Below the goods bay of an indoor robot, a coloured front panel closes the body, and the bay's door slides down in front of it. From a datum at the middle of the sill's top, in the plane of the door's inner lip, the bay's floor lies 290 mm up and its liner starts 51 mm back; screws from behind meet the panel at x = ±40, 46 mm up and 26.5 mm back, and at x = ±70, 260 mm up and 26 mm back. Steel blades that carry the door run at x = ±189 and beyond, and knees and bags press on the panel; 2,000 are needed a year.

The panel must look clean from the front and be held only from behind, so bosses have to grow from its back. At 2,000 a year a mould pays for that, and I choose PC-ABS, painted.

It is a shallow tray, 3 mm thick and 366 mm wide, open at the back and below. Its front lies 4 mm behind the door's lip, and its sides stay 6 mm inside the blades. The front corners have a radius of 40 mm. The top is closed and level with the bay's floor, so it carries on that floor as a ledge.

Four bosses with 3.3 mm pilots take 4.2 mm tapping screws. Four cross ribs, 1.8 mm thick and 7 mm deep, stiffen the flat front against knees; at 60% of the wall they leave little sink. The bosses' walls are 2.9 mm thick at the foot, 95% of the front's, and on the full wall they would leave four sink marks in the paint. So the pilots run 0.6 mm into the front wall, and a groove 0.6 mm deep and 2 mm wide rings each boss's foot. The largest ball that fits into the material there shrinks from 3.7 to 3.3 mm, no more than at the ribs.

Walls, ribs and bosses have 0.6° of draft along the pull, which runs front to back. The side walls' lower edges run along the pull too, and the mould's halves slide shut on each other there; cut level, these edges would have no draft and the halves would scrape. So they rise toward the back at 3°, 2.5 mm over their 47 mm. The gap over the sill allows for shrinkage and growth: it is 0.5 mm along the front, and opens to 3 mm at the back of the sides.

The part in build123d (millimetres):

```python
"""Lower panel.

The origin is the floor under the robot's middle; the front faces -y and z points up. The brief's datum lies at (0, -233, 262).
"""

import math
from build123d import *

WALL = 3
RIB = 1.8
DRAFT = 0.6
CORNER = WALL / 2  # radius where two moulded walls meet inside
GAP = 0.5  # over the sill at the front, for shrinkage and growth
SLOPE = math.tan(math.radians(DRAFT))
SHUT_OFF = 3  # degrees, on edges where the halves of the mould slide shut on each other
SHUT_SLOPE = math.tan(math.radians(SHUT_OFF))
LARGE_BOSS = (8.4, 3.3)
GROOVE_DEPTH, GROOVE_W = 0.6, 2  # round each boss's foot; the pilots run as deep into the front wall
SILL_TOP = 262
PANEL_HALF, PANEL_Y, PANEL_R, PANEL_END = 183, -229, 40, -182
PANEL_SCREW_X, PANEL_SCREW_Y, PANEL_SCREW_Z = (40, 70), -207, (308, 522)
BAY_FLOOR = 552


def across(y):
    """The plane at y that faces the front: its axes are x and z."""
    return Plane.XZ.offset(-y)


def pair(pitch, v=0):
    return [(-pitch / 2, v), (pitch / 2, v)]


def oblong(plane, w, h, r=0, at=((0, 0),)):
    """Rectangles with corners of r; r = h / 2 gives slots."""
    with BuildSketch(plane) as sketch:
        with Locations(*at):
            if math.isclose(2 * r, min(w, h)):
                SlotOverall(max(w, h), min(w, h), rotation=90 * (h > w))
            elif r:
                RectangleRounded(w, h, r)
            else:
                Rectangle(w, h)
    return sketch.sketch


def span(plane, u0, u1, v0, v1, r=0):
    return oblong(plane, u1 - u0, v1 - v0, r, [((u0 + u1) / 2, (v0 + v1) / 2)])


def cones(plane, d0, d1, length, at=((0, 0),), mode=Mode.ADD):
    with Locations(plane):
        with Locations(*at):
            Cone(d0 / 2, d1 / 2, length, align=(Align.CENTER, Align.CENTER, Align.MIN), mode=mode)


def bosses(plane, at, size, length, pilot, within=None):
    """Drafted screw bosses: the plane holds their ends and faces the wall that they stand on."""
    with BuildPart() as posts:
        cones(plane, size[0], size[0] + 2 * length * SLOPE, length, at)
        if within:
            add(within, mode=Mode.INTERSECT)
    add(posts.part)
    cones(plane, size[1], size[1] - pilot * SLOPE, pilot, at, Mode.SUBTRACT)


def panel_body(inset=0.0):
    """The lower front panel as a solid, drawn in by inset."""
    with BuildPart() as body:
        half = PANEL_HALF - inset
        extrude(span(across(PANEL_END), -half, half, SILL_TOP - 40, BAY_FLOOR - inset), amount=PANEL_END - PANEL_Y - inset, taper=DRAFT)
        fillet(body.faces().sort_by(Axis.Y)[0].edges().filter_by(Axis.Z), PANEL_R - inset)
    return body.part


PANEL_SCREWS = [spot for x, z in zip(PANEL_SCREW_X, PANEL_SCREW_Z) for spot in pair(2 * x, z)]
LUG_LEAN = round((PANEL_SCREW_Z[0] - SILL_TOP) * SLOPE, 2)

inside = PANEL_Y + WALL
with BuildPart() as room:
    add(panel_body(WALL))
    fillet(room.faces().sort_by(Axis.Z)[-1].edges().sort_by(Axis.Y)[:-1], CORNER)
with BuildPart() as panel:
    add(panel_body())
    add(room.part, mode=Mode.SUBTRACT)
    # the lower edges rise toward the back by the shut-off angle
    split(bisect_by=Plane((0, PANEL_Y, SILL_TOP + GAP), z_dir=(0, -SHUT_SLOPE, 1)), keep=Keep.TOP)
    # bosses and ribs; the wall is thinner at the bosses' feet, against sink marks
    for y, spots in ((PANEL_SCREW_Y + LUG_LEAN, PANEL_SCREWS[:2]), (PANEL_SCREW_Y, PANEL_SCREWS[2:])):
        groove = LARGE_BOSS[0] + 2 * (y - inside) * SLOPE + 2 * GROOVE_W
        cones(across(inside), groove, groove - 2 * GROOVE_DEPTH * SLOPE, GROOVE_DEPTH, spots, Mode.SUBTRACT)
        bosses(across(y), spots, LARGE_BOSS, y - inside + 1, y - inside + GROOVE_DEPTH)
    extrude(oblong(across(inside), 280, RIB, 0, [(0, z) for z in (268, 340, 410, 480)]), amount=-7, taper=DRAFT)

result = panel.part
```
